Design the middle casing of a small servo motor, 59.6 long in a 40 square frame. Measure from its front end and the axis; right is as seen from the front.

The stator is 36.07 across and 35 long, and starts at 11.5. It must hold 0.96 N m at 100 °C and shed some 35 W. End plates locate on spigots of 35.36 (front) and 35.96 (rear), 2 long. Their M2.5 screws lie at 45° and 225°, on circles of 46 and 48. A 2.5 dowel enters each end by 3, at 10.6 right, 17.6 up.

M4 mounting screws with 7 mm heads lie at 135° and 315° on a circle of 46, and are driven from behind.

On the flat top sits a sealed cable cap, with M2 screws at 37.2 (8.2 right) and 56.0 (8.2 left). A grommet for a 6.6 x 3.4 slot, long side across, sits at 54.55, 0.3 left. An M3 earth screw goes at 53.5, 6.1 right. We need 20,000 a year.

The section is the same from end to end, so I extrude it in 6063-T6, which conducts heat well and needs no draft. Draft would eat into walls that are only 2 mm at the flats.

Two opposite corners are grooved at radius 3.65, which clears the M4 heads and leaves 1.35 of wall to the stator. The other two stay solid and take the M2.5 threads, 7.6 deep.

The bore is 36 from the rear and 35.4 for the first 11.5. The step stops the stator, which goes into the hot housing with 0.07 of interference. About half is left at 100 °C.

The dowel holes are 2.6 wide, so the spigots centre and the dowels only clock. The M2 and M3 holes are tapped right through, since the wall is only 3 to 4 mm there; the cap covers the earth hole, and the cap's screws need a sealing compound. The seats and the earth point stay free of paint.

CAD program (OpenSCAD, mm):

```openscad
/*
Housing. z = 0 is its front end and the body runs toward -z; x is to the right and y is up, from the axis.

Places on the top are given as (x, y) in the motor's own axes: x runs forward from the mounting face, 4 in front of the housing's front end, and y to the right.
*/

$fn = 96;

FRAME = 40;
CORNER = 3;  // cut off each corner
EDGE_R = 0.6;
FLANGE_T = 4;
HOUSING_L = 59.6;
GROOVE_LIP = 13.2;  // from the axis to the edges of a corner groove
GROOVE_R = 3.65;  // clears the head of an M4 socket screw
GROOVED = [135, 315];  // the diagonal with the mounting holes
SOLID = [45, 225];  // the diagonal with the casing screws
FRONT_SCREW_PCD = 46;
REAR_SCREW_PCD = 48;
DOWEL_AT = [10.6, 17.6];  // clocks flange, shield and cover to the housing
DOWEL_D = 2.5;
DOWEL_PLAY = 0.1;
DOWEL_HOLE_DEEP = 3.5;
LEAD_IN = 0.4;
PITCH = [[2, 0.4], [2.5, 0.45], [3, 0.5]];
DRILL_POINT = 140;
MOUNT_PCD = 46;
STATOR_SEAT_D = 36;
FRONT_BORE_D = 35.4;
SEAT_SHOULDER = 11.5;
CASE_THREAD = 7.6;
CASE_DRILLED = 9.2;
WIRE_SLOT = [6.6, 3.4];  // across, along
WIRE_SLOT_AT = [-58.55, -0.3];  // x, y
EARTH_AT = [-57.5, 6.1];
EARTH_M = 3;
CAP_L = 24;
CAP_INSET = 1;  // from the rear end of the piece that a cap stands on
CAP_SCREW_AT = [9.4, 8.2];
X_HOUSING = -FLANGE_T;
X_SHIELD = X_HOUSING - HOUSING_L;
CAP_X = X_SHIELD + CAP_INSET + CAP_L / 2;
eps = 0.01;

function polar(radius, angle) = radius * [cos(angle), sin(angle)];
function lean(height, angle) = height * tan(angle);

FRONT_SCREWS = [for (a = SOLID) polar(FRONT_SCREW_PCD / 2, a)];
REAR_SCREWS = [for (a = SOLID) polar(REAR_SCREW_PCD / 2, a)];
CAP_SCREWS = [for (i = [-1, 1]) i * CAP_SCREW_AT];

// A tapped hole from z = 0 down; without a drilled depth it runs through.
module tapped_hole(size, thread, drilled = 0) {
    core = (size - lookup(size, PITCH)) / 2;
    end = drilled > 0
        ? [[core, -thread], [core, -drilled], [0, -drilled - lean(core, 90 - DRILL_POINT / 2)]]
        : [[0, -thread]];
    rotate_extrude()
        polygon(concat([[0, eps], [size / 2, eps], [size / 2, -thread]], end));
}

module dowel_hole() {
    translate([0, 0, -DOWEL_HOLE_DEEP])
        cylinder(d = DOWEL_D + DOWEL_PLAY, h = DOWEL_HOLE_DEEP + eps);
}

module casing_outline(grooved = []) {
    difference() {
        offset(r = EDGE_R) offset(delta = -EDGE_R)
            difference() {
                intersection() {
                    square(FRAME, center = true);
                    rotate(45) square((FRAME - CORNER) * sqrt(2), center = true);
                }
                for (angle = grooved)
                    translate(polar((GROOVE_LIP + FRAME / 2) * sqrt(2), angle))
                        offset(r = GROOVE_R)
                            square(FRAME - 2 * GROOVE_R, center = true);
            }
        for (angle = grooved)
            translate(polar(MOUNT_PCD / 2, angle))
                circle(GROOVE_R);
    }
}

module bore() {
    front = FRONT_BORE_D / 2;
    seat = STATOR_SEAT_D / 2;
    c = LEAD_IN;
    rotate_extrude($fn = 192)
        polygon([
            [0, eps], [front + c, eps], [front + c, 0], [front, -c],
            [front, -SEAT_SHOULDER], [seat, -SEAT_SHOULDER],
            [seat, c - HOUSING_L], [seat + c, -HOUSING_L],
            [seat + c, -HOUSING_L - eps], [0, -HOUSING_L - eps]
        ]);
}

module wire_slot() {
    translate([0, 0, -FRAME / 4])
        linear_extrude(FRAME / 4 + eps)
            hull()
                for (i = [-1, 1])
                    translate([0, i * (WIRE_SLOT[0] - WIRE_SLOT[1]) / 2])
                        circle(d = WIRE_SLOT[1]);
}

// x forward from the motor's mounting face, y to the right
module on_top() {
    translate([0, FRAME / 2, -X_HOUSING])
        rotate([-90, -90, 0])
            children();
}

module housing() {
    difference() {
        translate([0, 0, -HOUSING_L])
            linear_extrude(HOUSING_L)
                casing_outline(GROOVED);
        bore();
        for (end = [[0, 0, FRONT_SCREWS], [-HOUSING_L, 180, REAR_SCREWS]]) {
            for (p = end[2])
                translate([p[0], p[1], end[0]])
                    rotate([end[1], 0, 0])
                        tapped_hole(2.5, CASE_THREAD, CASE_DRILLED);
            translate([DOWEL_AT[0], DOWEL_AT[1], end[0]])
                rotate([end[1], 0, 0])
                    dowel_hole();
        }
        on_top() {
            translate(WIRE_SLOT_AT) wire_slot();  // way for the phases
            for (p = CAP_SCREWS)
                translate([CAP_X + p[0], p[1]])
                    tapped_hole(2, FRAME / 4);
            translate(EARTH_AT) tapped_hole(EARTH_M, FRAME / 4);
        }
    }
}

housing();
```
